This roller carries the tail of a small two-wheeled toy robot, on its centre line and 60.5 mm behind the driven axle. It turns on two fixed plastic pins that point at each other from the side walls of a well. They are 3.8 mm across near their tips and 4.0 mm at their roots, and their tips stop 0.8 mm apart. The walls are 16.8 mm apart, the well is 20.6 mm across at its narrowest, and the pins' axis lies 9.5 mm above the floor. The roller may carry up to 3.1 N, the robot's whole weight. It runs at about 280 rpm on smooth floors and paper, and when the robot spins on the spot it's dragged sideways at 0.3 m/s without marking the sheet. We need 100,000 a year.

Being dragged sideways matters as much as rolling, so the tread is a barrel: 19 mm across in the middle and 15.6 mm at the ends. It touches the floor near one point and keeps the edges of its ends off the paper. The same shape gives draft both ways from a parting line at the widest place. That line runs just where the tread meets the paper, so the mould's halves must match there within 0.05 mm, and the rollers are tumbled to take off any flash.

Acetal slides well on the floor and on the plastic pins, so it needs no bushes or grease. The bore is 4.3 mm in the middle, widens slightly to both ends and is chamfered there, so the pins find their way in. A length of 16 mm leaves 0.4 mm at each wall.

A solid roller would sink as it cools. Pockets from both ends leave a 1.4 mm web in the middle, a thin hub round the bore and four 1 mm ribs on each side, which carry the tread to the hub.

The part in CadQuery (millimetres):

```python
"""Tail roller; z runs along its axis, from the middle of its length. In the robot this axis lies level, across the way it drives."""

import math
import cadquery as cq

RIB_DRAFT = 0.6
ROLLER_R = 9.5
ROLLER_L = 16
ROLLER_PIN_D = 4


def slope(angle):
    return math.tan(math.radians(angle))


end, bore = ROLLER_L / 2, ROLLER_PIN_D + 0.3
floor, top = 0.7, end + 1
pocket_r, hub_r = ROLLER_R - 3.2, bore / 2 + 1.3

rib_growth = 2 * top * slope(RIB_DRAFT)
rib = (
    cq.Workplane("XY")
    .rect(2 * ROLLER_R + rib_growth, 1 + rib_growth)
    .workplane(offset=top)
    .rect(2 * ROLLER_R, 1)
    .loft(ruled=True)
)
pocket = (
    cq.Workplane("XZ")
    .polyline([
        (hub_r + (top - floor) * slope(RIB_DRAFT), floor),
        (pocket_r, floor),
        (pocket_r + (top - floor) * slope(2), top),
        (hub_r, top),
    ])
    .close()
    .revolve(360, (0, 0, 0), (0, 1, 0))
    .cut(rib)
    .cut(rib.rotate((0, 0, 0), (0, 0, 1), 90))
)
roller = (
    cq.Workplane("XZ")
    .moveTo(ROLLER_R - 1.7, -end)
    .threePointArc((ROLLER_R, 0), (ROLLER_R - 1.7, end))
    .lineTo(bore / 2 + 0.5, end)
    .lineTo(bore / 2 + 0.1, end - 0.5)
    .lineTo(bore / 2, 0)
    .lineTo(bore / 2 + 0.1, 0.5 - end)
    .lineTo(bore / 2 + 0.5, -end)
    .close()
    .revolve(360, (0, 0, 0), (0, 1, 0))
    .cut(pocket)
    .cut(pocket.mirror("XY"))
)

result = roller
```
